A thumb moves this part along the outside of a compass case to lock or free the card. Measured outward from the face of the slide that it drives, there is a case wall 2.6 mm thick with a slot 2.8 mm wide, a plain washer of 0.5 mm and a DIN 137 M2.5 spring washer that must be squeezed to 0.45 mm; inward, the slide has an M2 thread through its 4 mm thickness. The stud travels about 9 mm between the slot's ends, which stop it, and must work with cold or wet fingers and not come loose.

The spring washer gives the lock its friction, so its squeeze must not depend on how hard the stud is tightened. A shoulder therefore bottoms on the slide: 2.6 + 0.5 + 0.45 = 3.55 mm long. At 2.6 mm diameter it has 0.2 mm of play in the slot and fits through the M2.5 washers.

The part is turned from C360 brass in one piece. Its head is 7 mm across, enough to cover the washers, and 3 mm high for the thumb. A groove 0.8 mm wide, down to 5.6 mm diameter, gives wet fingers an edge.

The M2 tail is 3.8 mm long, 0.2 mm short of the slide's inner face, with a 1.1 mm relief so that the shoulder seats. A driver slot 0.8 mm wide tightens it, and thread lock keeps it there.

CAD program (CadQuery, mm):

```python
"""Lock stud. z = 0 is the underside of its head and +z points outward; the slide's face lies at z = -3.55."""

import cadquery as cq

PLAY = 0.1
EDGE = 0.3  # chamfers and broken edges
SLOT_DEPTH = 0.5
STUD_THREAD = 2
SHOULDER_D = 2.6
RELIEF = 1.1
DRIVER_W = 0.8
WASHER_T = 0.5
WASHER_GAP = 0.45
CASE_R = 25.8
BORE_R = 23.2
STUD_D, STUD_H, STUD_WAIST, STUD_GROOVE = 7, 3, 5.6, 0.8
SLIDE_R = 19.2
WALL = CASE_R - BORE_R
STUD_SHOULDER = WASHER_GAP + WASHER_T + WALL
STUD_TAIL = BORE_R - SLIDE_R - 2 * PLAY


def threaded_end(d, length):
    """A thread that points down from z = 0, with its relief and chamfer."""
    root = d * 3 / 8
    return (
        cq.Workplane("XZ")
        .polyline([(0, 0), (0, -length), (root, -length), (d / 2, d / 2 - root - length), (d / 2, -RELIEF),
                   (root, -RELIEF), (root, 0)])
        .close()
        .revolve(360, (0, 0, 0), (0, 1, 0))
    )


groove = (
    cq.Workplane("XY", origin=(0, 0, (STUD_H - STUD_GROOVE) / 2))
    .circle(STUD_D)
    .circle(STUD_WAIST / 2)
    .extrude(STUD_GROOVE)
)
slot = cq.Workplane("XY", origin=(0, 0, STUD_H - SLOT_DEPTH)).rect(2 * STUD_D, DRIVER_W).extrude(SLOT_DEPTH)
shoulder = cq.Workplane("XY").circle(SHOULDER_D / 2).extrude(-STUD_SHOULDER)

stud = (
    cq.Workplane("XY")
    .circle(STUD_D / 2)
    .extrude(STUD_H)
    .faces("|Z")
    .edges()
    .chamfer(EDGE)
    .cut(groove)
    .cut(slot)
    .union(shoulder)
    .union(threaded_end(STUD_THREAD, STUD_TAIL).translate((0, 0, -STUD_SHOULDER)))
)

result = stud
```
